Behind the rear axle of a camera car stands a guard that also serves as a handle. This is one of its two upper side members. Positions are behind the axle and above the ground.
- Front end: butts square on an upright plate, 2 mm behind and 232 up, and is held by an M6 screw along its own axis.
- Lower end: runs upright at 152 behind. At 160 up, an M4 screw crosses it, joining a 10 mm tube on its outer side and a rung on its inner side.
- Another rung's M4 screw crosses it at 114 behind, 215.5 up.
- Load: 83 N when the loaded car is lifted by its tail.
- No sharp edges; outdoors. 300 a year.

A bent tube joins the two ends without a weld and is kind to the hand. I take 10 mm tube with a 2.5 mm wall for a practical reason: its 5 mm bore is the core size of M6. The front end is simply tapped 14 mm deep, with no insert.

Lifting is the worst load. If the lower joint helped not at all, 83 N on 150 mm would bend the tube with 12.5 N m, about 146 MPa round the M6 thread. 6061 in T6 carries that, but it won't take a 25 mm bend radius gladly in that state. So the tube is bent in the softer T4 state, aged to T6, then drilled and tapped in a jig, which also removes any shift from the heat treatment.

It runs level to a knee 76 mm behind the axle, slopes down to 199 mm up, and turns upright. The second rung's hole lies halfway along the slope. The lower end goes 8 mm past its joint to leave metal round the screw. Merely cut and drilled, the tube would have sharp edges at both ends and at the mouths of its cross holes, and the open lower end is within a hand's reach. So that end is broken by 0.5 mm, inside and out. A 60-degree countersink breaks the mouths by 0.5 mm along the tube and about 0.15 mm across it. The front end is broken by only 0.3 mm, which leaves a ring 1.4 mm wide to bear on the plate. All this is done before the tube is anodised. Black anodising finishes it.

The part in build123d (millimetres):

```python
"""Upper rail."""

from build123d import *

CLEAR = {3: 3.4, 4: 4.5, 5: 5.5, 6: 6.6}
TOWER_T = 4
CAGE_D = 10
CAGE_WALL = 2.5
CAGE_BEND = 25
CAGE_Z = 232
CAGE_KNEE = -76
CAGE_BACK = -152
CAGE_SHOULDER = 199
CAGE_JOINT_Z = 160
CAGE_LAP = 8
EDGE_BREAK = 0.5  # at the open lower end and the mouths of the cross holes
FACE_BREAK = 0.3  # at the front end, whose face bears on the plate


def cross_hole(d, at, axis):
    """A hole right through, along x or y."""
    with Locations(at):
        Cylinder(d / 2, 400, rotation=(0, 90, 0) if axis == "x" else (90, 0, 0), mode=Mode.SUBTRACT)


UPPER_RAIL = [(-TOWER_T / 2, CAGE_Z), (CAGE_KNEE, CAGE_Z), (CAGE_BACK, CAGE_SHOULDER), (CAGE_BACK, CAGE_JOINT_Z - CAGE_LAP)]
UPPER_RAIL_HOLES = [((CAGE_KNEE + CAGE_BACK) / 2, (CAGE_Z + CAGE_SHOULDER) / 2), (CAGE_BACK, CAGE_JOINT_Z)]


def cage_rail(corners, holes):
    with BuildPart() as rail:
        with BuildLine(Plane.YZ) as path:
            FilletPolyline(*corners, radius=CAGE_BEND)
        with BuildSketch(Plane((0, *corners[0]), z_dir=Vector(0, *corners[1]) - Vector(0, *corners[0]))):
            Circle(CAGE_D / 2)
            Circle(CAGE_D / 2 - CAGE_WALL, mode=Mode.SUBTRACT)
        sweep(path=path.wire())
        for y, z in holes:
            cross_hole(CLEAR[4], (0, y, z), "x")
    return rail.part


with BuildPart() as rail:
    add(cage_rail(UPPER_RAIL, UPPER_RAIL_HOLES))
    with Locations(Pos(0, *UPPER_RAIL[0]) * Rot(-90, 0, 0)):
        Hole(6 / 2, 14)
    mouth = CLEAR[4] / 2 + EDGE_BREAK
    with Locations(*[Pos(side * CAGE_D / 2, y, z) * Rot(0, 90 * side, 0) for y, z in UPPER_RAIL_HOLES for side in (1, -1)]):
        Cone(mouth - 0.58, mouth + 0.58, 2, mode=Mode.SUBTRACT)  # a countersink of 60 degrees
    chamfer(rail.faces().sort_by(Axis.Z)[0].edges(), EDGE_BREAK)
    chamfer(rail.faces().sort_by(Axis.Y)[-1].edges(), FACE_BREAK)

result = rail.part
```
